Design the foot on which a suction pool cleaner stands and through which it draws water and dirt.

- Datum: floor level, at the foot's centre.
- Above, it holds an octagonal stack of two rigid plates, 105 mm across flats with 5 mm corners, from 28.2 to 33.2 mm high. The seam between them must be sealed. From the stack an oval tube of 59 × 71 mm, measured level, leans forward at 45°, centred 15 mm ahead at a height of 35.
- A soft disc turns round it: bore 90 mm, hub 3.2 mm thick, underside at 10.3 mm.
- 4 m³/h must get in, also when the disc is sucked flat on a smooth floor.
- A cartridge 40 mm across leaves downward at 45°; its axis meets the floor 20 mm behind the centre.
- It slides on tile and concrete in chlorinated water, and the owner replaces it by hand. 30,000 a year, plus spares.

It must stretch on by hand, seal and rub on concrete, which calls for an elastomer: polyether TPU of 80 Shore A, injection moulded.

A groove 0.55 mm tight a side grips both plates and closes their seam. The lip over it is 1.8 mm thick and can be stripped off the core. The disc runs on a barrel of 88.8 mm, between a sole 106 mm across and ribs at 14.5 mm, which leaves it 1.3 mm of end play.

Seven slots of 12 × 7.5 mm and a rear one 36 mm wide let in water, about 1,000 mm² together. The rear slot is the widest, because the slanting cartridge needs about 28 mm of width there. It needs only about 6.5 mm of height; the slot is open up to the disc for the sake of the flow, which gains about 100 mm² by it. Two windows in the front of the barrel, about 28 × 9 mm each, lie above the disc. They keep feeding the cleaner when the disc seals on the floor. The mould's halves form them, so they need no slides.

CAD program (CadQuery, mm):

```python
"""Foot pad."""

import math
import cadquery as cq

LEAN = 45
AXIS_Y, AXIS_Z = 7, 27  # a point on the leaning tube's axis
DRAFT = 0.6
PLAY = 0.3  # between the sole and the disc
DISC_HUB_TOP = 13.5
BARREL_R = 44.4
BARREL_BORE_R = 41.6
SOLE_R, SOLE_T, TREAD_R = 53, 10, 48.2
SLOTS, SLOT_W, SLOT_DEPTH, REAR_SLOT_W = 8, 12, 7.5, 36
WINDOW_X, WINDOW_Y, WINDOW_H, WINDOW_ROUND = 3, 31, 9, 1.5
LIP_SQUEEZE = 0.55
RIM_A, LIP_A, RIM_ROUND, CORNER_R = 56.5, 47.5, 4.2, 5  # octagons, centre to flat
DECK_Z = 25.8
PLATE_Z = 28.2
LIP_Z = 33.2
FOOT_TOP = 35
KEEPER_X, KEEPER_Y, KEEPER_T = 49, 9, 3
BASE_A = 52.5
BELL_X = 29.5
BELL_Y = 25.2
SLOPE = math.tan(math.radians(DRAFT))
DISC_Z = SOLE_T + PLAY


def outline(*corners):
    """A closed sketch on XZ through corners (u, v), or (u, v, radius) where one is rounded."""
    points = [corner[:2] for corner in corners]
    sketch = cq.Sketch().polygon(points + points[:1])
    for u, v, radius in (corner for corner in corners if len(corner) == 3):
        sketch = sketch.vertices(cq.selectors.NearestToPointSelector((u, v, 0))).fillet(radius).reset()
    return cq.Workplane("XZ").placeSketch(sketch)


def profile(*corners):
    """Half a section (radius, height), revolved about z."""
    return outline(*corners).revolve(360, (0, 0, 0), (0, 1, 0))


def octagon(apothem):
    return cq.Sketch().regularPolygon(apothem / math.cos(math.pi / 8), 8, 22.5).vertices().fillet(CORNER_R).reset()


def base_plate(bottom, apothem):
    """The octagonal stack of both plates, to be cut out as the groove."""
    # Its top falls to both sides, for draft
    plate = outline(
        (-RIM_A, bottom),
        (RIM_A, bottom),
        (RIM_A, LIP_Z - RIM_A * SLOPE),
        (0, LIP_Z),
        (-RIM_A, LIP_Z - RIM_A * SLOPE),
    ).extrude(RIM_A, both=True)
    return plate.intersect(cq.Workplane("XY").placeSketch(octagon(apothem)).extrude(FOOT_TOP))


def sole_slot(k):
    # A way in for water and dirt. The first, at the rear, is open up to the disc, and also lets the cartridge out
    half, depth = (SLOT_W / 2, SLOT_DEPTH) if k else (REAR_SLOT_W / 2, DISC_Z + 1)
    return (
        outline((-half - 1, -1), (half + 1, -1), (half - 0.5, depth, 1), (0.5 - half, depth, 1))
        .extrude(SOLE_R + 1)
        .rotate((0, 0, 0), (0, 0, 1), k * 360 / SLOTS)
    )


def foot_bore():
    return profile((0, 0), (BARREL_BORE_R + 1, 0), (BARREL_BORE_R + PLATE_Z * SLOPE, 2), (BARREL_BORE_R, PLATE_Z), (0, PLATE_Z))


def relief_windows():
    # Above the disc, on each side of the front rib. They feed the cleaner and limit the grip when the disc is sucked flat on a smooth floor
    window = cq.Sketch().rect(SOLE_R - WINDOW_Y, WINDOW_H).vertices().fillet(WINDOW_ROUND + 0.5).reset()
    return (
        cq.Workplane("YZ", origin=(WINDOW_X, (WINDOW_Y + SOLE_R) / 2, (DISC_HUB_TOP + 1 + DECK_Z) / 2))
        .placeSketch(window)
        .extrude(BARREL_R, taper=-DRAFT)
        .faces("<X")
        .edges()
        .fillet(WINDOW_ROUND)
        .mirror("YZ", (0, 0, 0), union=True)
    )


groove, windows = base_plate(PLATE_Z, BASE_A - LIP_SQUEEZE), relief_windows()
foot = (
    cq.Workplane("XY", origin=(0, 0, DECK_Z))
    .placeSketch(octagon(RIM_A))
    .extrude(FOOT_TOP - DECK_Z)
    .faces("|Z")
    .edges()
    .fillet(RIM_ROUND)
)
foot = foot.union(
    profile(
        (0, 0),
        (TREAD_R, 0, 1),
        (TREAD_R + 1, SOLE_T - 3, 1),
        (SOLE_R, SOLE_T - 2, 0.8),
        (SOLE_R, SOLE_T, 0.8),
        (BARREL_R, SOLE_T),
        (BARREL_R, DECK_Z + 1),
        (0, DECK_Z + 1),
    )
)
# Ribs that keep the disc down on the sole.
ribs = cq.Workplane("XY", origin=(0, 0, DISC_HUB_TOP + 1))
foot = foot.union(
    ribs.center(0, KEEPER_Y).box(2 * KEEPER_X, KEEPER_T, DECK_Z - DISC_HUB_TOP, centered=(True, True, False))
)
foot = foot.union(ribs.box(KEEPER_T, 2 * KEEPER_X, DECK_Z - DISC_HUB_TOP, centered=(True, True, False)))
foot = foot.cut(foot_bore()).cut(windows)
# The groove and lip that grip the two plates, and seal the seam between them.
lip = (
    cq.Workplane("XY", origin=(0, 0, LIP_Z - 1))
    .placeSketch(octagon(LIP_A - 0.5), octagon(LIP_A + 1).moved(cq.Location(cq.Vector(0, 0, FOOT_TOP - LIP_Z + 1))))
    .loft()
)
bell = (
    cq.Workplane("XY", origin=(0, AXIS_Y + FOOT_TOP - AXIS_Z, LIP_Z - 1))
    .ellipse(BELL_X + 1, BELL_Y / math.sin(math.radians(LEAN)) + 0.5)
    .extrude(FOOT_TOP - LIP_Z + 1)
)
foot = foot.cut(groove).cut(lip).cut(bell)
for k in range(SLOTS):
    foot = foot.cut(sole_slot(k))

result = foot
```
